- Protects a short run of bare leads on a welding robot's upper arm, where they leave their sleeve and dip into a channel.
- Carried by two pillars, 8 mm across flats, with M5 threads in their tops. They stand 52 mm apart, square to the leads and evenly about them. Their tops are 37 mm above the arm.
- A pipe saddle between the pillars rises to 36 mm.
- Measured from the pillar line, the leads lie bare from 16 to about 70 mm. A hose clamp taller than the pillars begins at 79 mm.
- It meets spatter, and brushes from cables and hands: allow 50 N on any free edge.
- Two on each robot, 3,000 a year.

The pillars already give the height, so a flat plate is enough: 2 mm S235, laser cut, edges broken and painted. It has no bend.

It is 66 mm wide and reaches 66 mm over the leads, which spans nearly all of the bare run and stays 13 mm short of the hose clamp. On the sleeve's side it ends 14 mm past the pillars, with its corners cut off at 7 mm. The underside passes the saddle by 1 mm. Two 5.5 mm holes take the M5 screws.

Over the leads the plate is closed. Two slots, 40 × 6 mm, at 18 and 42 mm from the pillar line, would let spatter through onto them. The nearer one would also be the weakest place: 26 mm of steel would be left, with a section modulus of 26 × 2²/6 = 17 mm³. 50 N in the middle of the far edge, 48 mm away, would give 139 MPa, below the 235 MPa yield; at a corner, one side would take nearly all of it, up to 277 MPa, and might bend.

Without slots, the weakest place is the pillar line, where even one half alone, with 27.5 mm of steel and 18 mm³, takes 50 N at 66 mm with 180 MPa. That is below the yield, so a corner bears the 50 N too.

The model, in CadQuery:

```python
"""Lead shield. z = 0 is its underside, on the pillars' tops; y = 0 is the pillar line, and the bare leads run toward -y."""

import cadquery as cq

M5_CLEARANCE = 5.5
LAND_HALF = 33
LAND_HOLES = (-26, 26)
COVER_THICK = 2
SHIELD = (-66, 14)  # from the pillar line: the plate's two ends; closed between them, to keep spatter off the leads

(near, far), half = SHIELD, LAND_HALF
flank = [(half, near), (half, far - 7), (half - 7, far)]

shield = (
    cq.Workplane("XY")
    .polyline(flank + [(-x, y) for x, y in flank[::-1]])
    .close()
    .extrude(COVER_THICK)
    .edges("|Z")
    .fillet(2)
    .faces(">Z")
    .workplane(origin=(0, 0, 0))
    .pushPoints([(x, 0) for x in LAND_HOLES])
    .hole(M5_CLEARANCE)
)

result = shield
```
